Background: a robot that is thrown on to wet floors is switched on by a push switch on its circuit board, inside the sealed body. This part passes the finger's push through the body wall.

Heights are from the board's top face, all round one axis:
- Switch: its top is at 1.5 mm.
- Body wall: an annular face at 1.6 mm, 8.5 mm inside and about 11.4 outside, looks down at the board. Above it is a room of 8.5 mm diameter up to 4.8 mm, then a 5 mm hole up to 6.2 mm, which opens into a wider scallop up to the deck's surface at 8.7 mm.
- The switch must not be held down at rest, and a light push must work it.
- Water that enters the hole must not reach the switch.
- 500 a year; no separate fasteners.

Key, return spring and seal can be one elastic piece here, because board and wall already clamp whatever lies between them. It is moulded in TPE and gated in the head, so no weld line crosses the part that flexes.

The foot is a ring, 10 mm outside and 8 inside, standing round the switch. It is 2 mm high in a 1.6 mm gap, and this 0.4 mm of squeeze makes the seal. From it a 45° cone rises to the key. The cone is 0.7 mm high through its wall, or 0.5 mm thick, so it bends easily and pushes the key back.

The key is 4.5 mm across, with 0.25 mm of room all round in its hole, and stands about 1.1 mm above the deck once the foot is clamped, or 1.5 mm when free. A short stem underneath ends 0.7 mm above the switch when free. Clamping the foot brings that down to about 0.3 mm, so the switch stays released.

CAD program (FreeCAD, mm):

```python
"""Power button. A key on a conical web. Its foot stands round the switch and seals between board and shell.
z = 0 is the robot's middle plane; the board's top face lies at z = 13.8."""

import math

import FreeCAD as App
import Part
from FreeCAD import Vector

BUTTON_D = 4.5
BUTTON_TOP = 24
BUTTON_FOOT = (10, 8, 2)
BUTTON_WEB = 0.7
BUTTON_ROOM = 8.5
SWITCH_H, SWITCH_GAP = 1.5, 0.7  # the gap closes to 0.3 as the foot is squeezed
MAIN_BOARD_T = 1.6
MAIN_BOARD_Z = 12.2
MAIN_TOP = MAIN_BOARD_Z + MAIN_BOARD_T

r, outer, bore, root = BUTTON_D / 2, BUTTON_FOOT[0] / 2, BUTTON_FOOT[1] / 2, BUTTON_ROOM / 2
foot, stem = MAIN_TOP + BUTTON_FOOT[2], MAIN_TOP + SWITCH_H + SWITCH_GAP
neck = foot + root - r

# half section in the XZ plane, with the key's top edge rounded
radius = 0.6
u, v = r - radius, BUTTON_TOP - radius
bend = radius * math.sqrt(0.5)
rounding = Part.Arc(Vector(u, 0, BUTTON_TOP), Vector(u + bend, 0, v + bend), Vector(r, 0, v)).toShape()
corners = [(r, v), (r, neck), (root, foot), (outer, foot), (outer, MAIN_TOP), (bore, MAIN_TOP),
           (bore, foot + root - bore - BUTTON_WEB), (r, neck - BUTTON_WEB), (1.6, neck - BUTTON_WEB), (1.3, stem), (0, stem),
           (0, BUTTON_TOP), (u, BUTTON_TOP)]
sides = Part.makePolygon([Vector(x, 0, z) for x, z in corners])
outline = Part.Wire([rounding] + sides.Edges)

button = Part.Face(outline).revolve(Vector(0, 0, 0), Vector(0, 0, 1), 360)

result = button
Part.show(result)
```
